- Carries one robot arm on the end of a stand's crossbar.
- Datum: centre of the face toward the arm; x down, y level.
- Arm side: a flat base 149 mm across. Four M8 × 25 bolts on a 66 mm radius, at 45° to x, pass 10 mm of that base. Two dowels, 8 × 14 mm, sit at y = ±60 and go in by half their length.
- Back: a level steel tube, 108 × 4 mm, cut at 30°, so its end is 108 mm high and 125 mm wide. It is welded on all round.
- The arm brings up to 150 N m, as bending or as twist, rising and falling with every stroke.
- Arms are exchanged, so face and dowels must be true on the finished stand.
- Needed: 1,000 a year.

Welding pulls a plate out of flat, so the order of work matters more than the shape. A disc of S235 is laser-cut with stock on its face and welded to the tube. Only then is it faced to 12 mm, tapped and reamed.

The bolts reach 15 mm past the arm's base. They use all 12 mm of thread, one and a half diameters, and their tips stand 3 mm out behind. At 149 mm across, the plate backs the whole base and leaves at least 12 mm outside the tube for the weld. Beside the threads only about 4 mm is free, which limits the fillet there.

The dowel holes are 7.98 mm, so the pins press in and stay when an arm is changed. In twist each pin takes 150 / 0.12 = 1,250 N.

The dowel holes are blind, because the tube's wall stands directly behind them, 57.7 to 62.4 mm from the centre. Drilled and reamed right through after welding, they would cut into the wall and its weld at both pins. They are reamed 7.5 mm deep from the finished face for the pins' 7 mm. The 7.8 mm drill goes 8.5 mm deep at full width, which leaves the reamer 1 mm for its lead, and its point ends at 10.8 mm, so just over 1 mm of plate stays in front of the tube.

The model, in CadQuery:

```python
"""Mount plate. Origin on the face that takes the arm's base."""

import math
import cadquery as cq

PRESS = 0.02
MOUNT_D, MOUNT_T = 149, 12
BASE_BOLT_R = 66
BASE_DOWEL_R = 60
BASE_DOWEL_D = 8
BASE_DOWEL_SEAT = 7.5  # reamed depth, for the pin's 7
DRILL_D, DRILL_DEPTH = 7.8, 8.5  # before reaming; the depth is at full width
DRILL_POINT = DRILL_D / 2 / math.tan(math.radians(59))  # must end short of the tube's wall and weld

dowel_hole = (
    cq.Workplane("XZ")
    .polyline([
        (0, 0),
        ((BASE_DOWEL_D - PRESS) / 2, 0),
        ((BASE_DOWEL_D - PRESS) / 2, -BASE_DOWEL_SEAT),
        (DRILL_D / 2, -BASE_DOWEL_SEAT),
        (DRILL_D / 2, -DRILL_DEPTH),
        (0, -DRILL_DEPTH - DRILL_POINT),
    ])
    .close()
    .revolve(360, (0, 0), (0, 1))
)

plate = (
    cq.Workplane("XY")
    .circle(MOUNT_D / 2)
    .extrude(-MOUNT_T)
    .faces(">Z")
    .workplane(origin=(0, 0, 0))
    .polarArray(BASE_BOLT_R, 45, 360, 4)
    .hole(8)
)
for y in (BASE_DOWEL_R, -BASE_DOWEL_R):
    plate = plate.cut(dowel_hole.translate((0, y, 0)))

result = plate
```
